The piece that carries the horn on our micro servo, 500,000 a year. Heights are from the underside of the output gear, z up.

It is fixed in that gear, which has a 3.9 mm bore up to z 2.1, then a 4.2 mm bore up to its end face at z 4.92. The horn has a 4.8 mm, 25-tooth spline, needs 2.5 mm of engagement and is held by an M2.5 screw. Nothing may stand higher than z 9.6.

From below, a sensor key 3 mm long is pressed in, its end flush at z 0. Its collar is 2.94 mm across and 1.3 mm high.

After this piece is fitted, a bush with a 5.3 mm bore is lowered over it. A forced horn brings 0.29 N m, and a thumb pushes down with 30 N, which the key's lower end passes on to a thrust face.

Drawn spline rod in brass C360 already has the 25 teeth, so the shaft only needs turning, boring and tapping. At half a million a year that saves cutting the spline on each piece.

The spline is 4.85 mm over its crests and runs from z 4.92 to 8.17. With a 0.5 mm rounded end it leaves 2.75 mm for the horn, and it passes through the 5.3 mm bush. Its lower shoulder lands on the gear's end face and sets its height.

Below it the rod is turned under the spline's roots: a 4.17 mm pilot, then a knurled 3.94 mm seat, 0.04 mm tight in the gear. A 2.9 mm bore, 3 mm deep, takes the key, and its floor passes the 30 N push to it. The weakest section is the seat round that bore: 16 x 290 x 3.94 / (π x (3.94⁴ - 2.9⁴)) = 34 MPa in torsion, which brass carries easily. The M2.5 thread is 3.8 mm deep and ends above the key.

The model, in FreeCAD:

```python
"""Output shaft."""

import math
import FreeCAD as App
import Part
from FreeCAD import Vector

UPPER_SEAM = 16.5
SMALL_LEAD_IN = 0.15
END_PLAY, WHEEL_GAP, PAD_HIGH = 0.08, 0.25, 0.1
RUNNING_PLAY = 0.03
PRESS = 0.04
GEAR_1_Z, GEAR_1_FACE = UPPER_SEAM + PAD_HIGH + END_PLAY, 0.9
GEAR_2_Z, GEAR_2_FACE = GEAR_1_Z + GEAR_1_FACE + WHEEL_GAP, 1.2
GEAR_3_Z = GEAR_2_Z + GEAR_2_FACE + WHEEL_GAP
CLUTCH_HIGH = 2.3
OUTPUT_Z, OUTPUT_FACE = GEAR_3_Z + CLUTCH_HIGH + WHEEL_GAP, 2.1
SPLINE_TOP, SPLINE_LOW, SPLINE_D, SPLINE_ROOT_D, SPLINE_TEETH, SPLINE_EDGE_R = 30, 26.75, 4.85, 4.3, 25, 0.5
SPLINE_END_D = SPLINE_D + 0.04  # the rounding of its end runs out just past the crests
HORN_SCREW_D, HORN_SCREW_PITCH, HORN_THREAD_DEEP = 2.5, 0.45, 3.8
OUTPUT_BORE, OUTPUT_PILOT_D = 3.9, 4.2
KEY_D = 2.9
KEY_LONG = 3


def polar(radius, angle):
    return Vector(radius * math.cos(angle), radius * math.sin(angle), 0)


def spline_corners():
    """The corners of the output's serration, tooth after tooth."""
    pitch = 2 * math.pi / SPLINE_TEETH
    tooth = [(SPLINE_ROOT_D, -0.42), (SPLINE_D, -0.12), (SPLINE_D, 0.12), (SPLINE_ROOT_D, 0.42)]
    return [polar(d / 2, (k + share) * pitch) for k in range(SPLINE_TEETH) for d, share in tooth]


def mouth(bore, z, way, size=SMALL_LEAD_IN):
    """The lead-in of a bore that runs from z upward (way 1) or downward (-1)."""
    return Part.makeCone(bore / 2 + size, bore / 2 - size, 2 * size, Vector(0, 0, z), Vector(0, 0, way))


top, neck = SPLINE_TOP - OUTPUT_Z, SPLINE_LOW - OUTPUT_Z
seat_r, pilot_r, crest_r = (OUTPUT_BORE + PRESS) / 2, (OUTPUT_PILOT_D - RUNNING_PLAY) / 2, SPLINE_END_D / 2

# Knurled seat and pilot in the gear, and the spline's blank with its rounded end
points = [Vector(x, 0, z) for x, z in [
    (crest_r - SPLINE_EDGE_R, top), (0, top),
    (0, 0), (seat_r - SMALL_LEAD_IN, 0), (seat_r, SMALL_LEAD_IN), (seat_r, OUTPUT_FACE), (pilot_r, OUTPUT_FACE + pilot_r - seat_r),
    (pilot_r, neck), (crest_r, neck), (crest_r, top - SPLINE_EDGE_R),
]]
bend = SPLINE_EDGE_R * (1 - math.sqrt(0.5))
rounding = Part.Arc(points[-1], Vector(crest_r - bend, 0, top - bend), points[0]).toShape()
half = Part.Face(Part.Wire(Part.makePolygon(points).Edges + [rounding]))
shaft = half.revolve(Vector(0, 0, 0), Vector(0, 0, 1), 360)

corners = spline_corners()
spline = Part.Face(Part.makePolygon(corners + corners[:1])).extrude(Vector(0, 0, top))
shaft = shaft.common(spline)

# Tapped bore, and the seat of the sensor key
shaft = shaft.cut(Part.makeCylinder((HORN_SCREW_D - HORN_SCREW_PITCH) / 2, top))
shaft = shaft.cut(Part.makeCylinder(HORN_SCREW_D / 2, HORN_THREAD_DEEP, Vector(0, 0, top - HORN_THREAD_DEEP)))
shaft = shaft.cut(mouth(HORN_SCREW_D, top, -1))
shaft = shaft.cut(Part.makeCylinder(KEY_D / 2, KEY_LONG))

result = shaft.removeSplitter()
Part.show(result)
```
